A drone's fuselage ends in an oval opening 85 mm wide with a 0.8 mm skin, and this part carries the propeller motor behind it, tapering over 160 mm to a round end of 47 mm and letting cooling air through. From the front seam and the motor axis, it takes the motor mount's 50 mm flange at 79 to 91 with six radial M3 screws at 85 (on each side at 0 and ±40° from the horizontal), a trim ring's 44.6 mm spigot, 6 long, in the rear end, two 6 x 4 mm sill tongues 33 either side and 17 below the axis that reach 20 in and slope down 3.2° aft, and a 2 x 36 mm hatch pin across at 12, 37 above the axis, on which two 3 mm thick hooks turn 12.5 either side. The skin above the tongues is the hatch, which swings up on these hooks and lifts off. Thrust stays below 100 N and motor torque reaches 1.1 N·m, outdoors from -25 to +40 °C; we need 100 a year.

One hollow piece has to join an oval skin, a round motor seat, two sloping sockets and a hinge. At 100 a year a mould with that many cores is hard to pay back, so it is sintered from PA12 and painted.

The wall is 1.6 mm, which leaves the middle open for air. It thickens to nearly 3 mm round the motor flange and thins to 1.1 mm at the rear edge, round the trim ring's spigot. The flange goes in from the front, up to a shoulder with a 46 mm bore. Thrust pulls it forward off that shoulder, so the six screws take it, about 17 N each at 100 N. Torque adds 1.1 / 0.025 / 6 = 7 N each.

A spigot 31 mm long and 1.8 mm thick reaches forward inside the lower skin and gives the glue its area. The sill tongues sit in sockets with 0.15 mm of glue all round. The hatch hooks turn in slots 3.6 mm wide. The pin's bore is 2.1 mm and ends blind, with a 1.6 mm hole beyond it for driving the pin out.

The part in CadQuery (millimetres):

```python
"""Tail cone. x runs to the left, y aft and z up; the front seam lies at y = 900 and the motor axis at x = 0, z = 7."""

import math
import cadquery as cq

HALF_SPAN = 1404.5
WING_ROOT = (223, 31, 462, 4.5, 50)  # on the centreline: leading edge y and z, chord, trailing edge z, thickness
WING_TIP = (974, -9, 246, -15, 23)
WALL = 0.8
GLUE = 0.15  # bond line
POD = [  # y, half width, half width of the shoulder that fairs into the wing, bottom, top, widest line, fullness above and below
    (230, 57.5, 57.5, -57, 56, 30, 2, 2.5),
    (256, 57.5, 57.5, -57, 55.5, 29, 2, 2.5),
    (350, 57.5, 96, -57, 55, 22, 2, 2.4),
    (450, 57, 100, -57, 55, 16, 2, 2.3),
    (550, 57, 68, -56, 59.5, 11, 2.1, 2.2),
    (660, 56.5, 56.5, -52.5, 63.5, 6, 2.2, 2.1),
    (790, 52, 52, -44.5, 63.5, -1, 2.1, 2.1),
    (880, 45, 45, -37, 56, -6, 2.1, 2),
    (915, 40.5, 40.5, -31.5, 51, -6, 2.1, 2),
    (955, 32.5, 32.5, -25, 40, 3, 2, 2),
    (985, 28, 28, -21, 35, 7, 2, 2),
    (1060, 23.5, 23.5, -16.5, 30.5, 7, 2, 2),
]
POD_REAR = 900
TAIL_END = 1060
THRUST_Z = 7
INLET = (850, 888, 8, 22)  # the motor's air inlet, sunk in the hatch's crown: front and rear y, front and rear width
SILL_W = 6
SILL_T = 4
TONGUE_X, TONGUE_END, TAIL_SPIGOT = 30, 920, 31
TAIL_WALL = 1.4
RING_SPIGOT = 44.6
MOUNT_SCREW_Y, MOUNT_SCREW_ANGLES = 985, (-40, 0, 40, 140, 180, 220)
MOUNT_D = 50
MOUNT_FRONT = 979
MOUNT_STEP = 991
HATCH_PIN, HATCH_PIN_L = (912, 44), 36  # y, z
CHEEK_T = 3
LEAF_R = 3.5
CLEAR = {2: 2.4, 2.5: 2.9, 3: 3.4}


def mix(a, b, share):
    return a + (b - a) * share


def parting_z(x, y):
    """The surface through the chords, on which upper and lower skins meet."""
    y0, z0, chord, z1, _ = (mix(a, b, abs(x) / HALF_SPAN) for a, b in zip(WING_ROOT, WING_TIP))
    return mix(z0, z1, (y - y0) / chord)


def eased(rows, at):
    """A row between the given ones, on curves that never overshoot them."""
    rates = [[(v - u) / (b[0] - a[0]) for u, v in zip(a, b)] for a, b in zip(rows, rows[1:])]
    slopes = [rates[0], *([2 * p * q / (p + q) if p * q > 0 else 0 for p, q in zip(a, b)] for a, b in zip(rates, rates[1:])), rates[-1]]
    k = sum(row[0] <= at for row in rows[1:-1])
    h = rows[k + 1][0] - rows[k][0]
    t = (at - rows[k][0]) / h
    return [(1 + 2 * t) * (1 - t) ** 2 * a + t * (1 - t) ** 2 * h * p + t * t * (3 - 2 * t) * b + t * t * (t - 1) * h * q for a, b, p, q in zip(rows[k], rows[k + 1], slopes[k], slopes[k + 1])]


def pod_point(y, angle, inset=0):
    """A point round the fuselage."""

    def at(y, angle):
        _, half, _, bottom, top, mid, upper, lower = eased(POD, y)
        c, s = math.cos(math.radians(angle)), math.sin(math.radians(angle))
        high, n = (top - mid, upper) if s > 0 else (bottom - mid, lower)
        r = (abs(c) ** n + abs(s) ** n) ** (-1 / n)
        return cq.Vector(half * r * c, y, mid + high * r * abs(s))

    normal = (at(y + 0.5, angle) - at(y - 0.5, angle)).cross(at(y, angle + 0.5) - at(y, angle - 0.5)).normalized()
    across = cq.Vector(normal.x, 0, normal.z)
    return at(y, angle) - across * (inset / across.Length**2)


HOOP = range(-90, 270, 15)


def pod_hoop(y, inset=0):
    points = [pod_point(y, angle, inset) for angle in HOOP]
    return cq.Wire.assembleEdges([cq.Edge.makeSpline(points, periodic=True, parameters=list(range(len(points) + 1)))])


def pod_body(y0, y1, inset=0):
    count = max(round((y1 - y0) / 18), 2)
    return cq.Workplane(obj=cq.Solid.makeLoft([pod_hoop(mix(y0, y1, k / count), inset) for k in range(count + 1)]))


SILL = cq.Plane(
    origin=(0, 0, parting_z(50, 0) - GLUE - SILL_T / 2),
    xDir=(1, 0, 0),
    normal=(0, parting_z(50, 0) - parting_z(50, 1), 1),
)
MOUNT_SCREW_R = 27.5
RING_Y = TAIL_END - 6
CHEEK_X = (INLET[3] + CHEEK_T) / 2

y, z = HATCH_PIN
tongue_x = TONGUE_X + SILL_W / 2
tongue_y = TONGUE_END / SILL.yDir.y  # in the sill's sloping plane

# blocks for the hatch's pin
blocks = (
    cq.Workplane("XY")
    .pushPoints([(way * CHEEK_X, y - 3, z - LEAF_R - 1) for way in (1, -1)])
    .box(CHEEK_T + 8, 22, 20, centered=(True, True, False))
)
# sockets for the sill
sockets = (
    cq.Workplane(SILL)
    .pushPoints([(way * (tongue_x + 4.5), tongue_y - 12) for way in (1, -1)])
    .box(20, 29, SILL_T + 5)
)
# seat of the motor mount
seat = cq.Workplane("XY", origin=(0, MOUNT_FRONT, 0)).box(100, MOUNT_STEP + 3 - MOUNT_FRONT, 200, centered=(True, False, True))
room = pod_body(POD_REAR - 12, TAIL_END + 1, TAIL_WALL + 0.2).cut(blocks).cut(sockets).cut(seat)

below_sill = cq.Workplane(SILL).pushPoints([(0, POD_REAR, -SILL_T / 2 - GLUE - 30)]).box(120, 120, 60)
spigot = (
    pod_body(POD_REAR - TAIL_SPIGOT, POD_REAR + 3, WALL + GLUE)
    .cut(pod_body(POD_REAR - TAIL_SPIGOT - 1, POD_REAR + 4, WALL + GLUE + 1.8))
    .intersect(below_sill)
)

cone = pod_body(POD_REAR, TAIL_END).cut(room).union(spigot)
for d, y0, y1 in ((MOUNT_D + 0.3, MOUNT_FRONT - 1, MOUNT_STEP), (MOUNT_D - 4, MOUNT_STEP, MOUNT_STEP + 4), (RING_SPIGOT + 0.2, RING_Y - 4, TAIL_END + 1)):
    cone = cone.cut(cq.Workplane("XZ", origin=(0, y0, THRUST_Z)).circle(d / 2).extrude(y0 - y1))

cheeks = (
    cq.Workplane("XY")
    .pushPoints([(way * CHEEK_X, y - 4, z) for way in (1, -1)])
    .box(CHEEK_T + 0.6, 20, 24)
)
tongues = (
    cq.Workplane(SILL)
    .pushPoints([(way * tongue_x, tongue_y + 0.3 - 12) for way in (1, -1)])
    .box(SILL_W + 2 * GLUE, 24, SILL_T + 2 * GLUE)
)
cone = cone.cut(cheeks).cut(tongues)

screw_seat = cq.Workplane("YZ", origin=(MOUNT_SCREW_R, MOUNT_SCREW_Y, THRUST_Z))
screw = screw_seat.circle(3.2).extrude(4).union(screw_seat.circle(CLEAR[3] / 2).extrude(-4))
for angle in MOUNT_SCREW_ANGLES:
    cone = cone.cut(screw.rotate((0, 0, THRUST_Z), (0, 1, THRUST_Z), angle))

# the pin's bore, and a way to drive it out
pin_bore = cq.Workplane("YZ", origin=(30, y, z)).circle(2.1 / 2).extrude(-(30 + HATCH_PIN_L / 2))
drive_bore = cq.Workplane("YZ", origin=(0, y, z)).circle(1.6 / 2).extrude(-30)
result = cone.cut(pin_bore).cut(drive_bore)
```
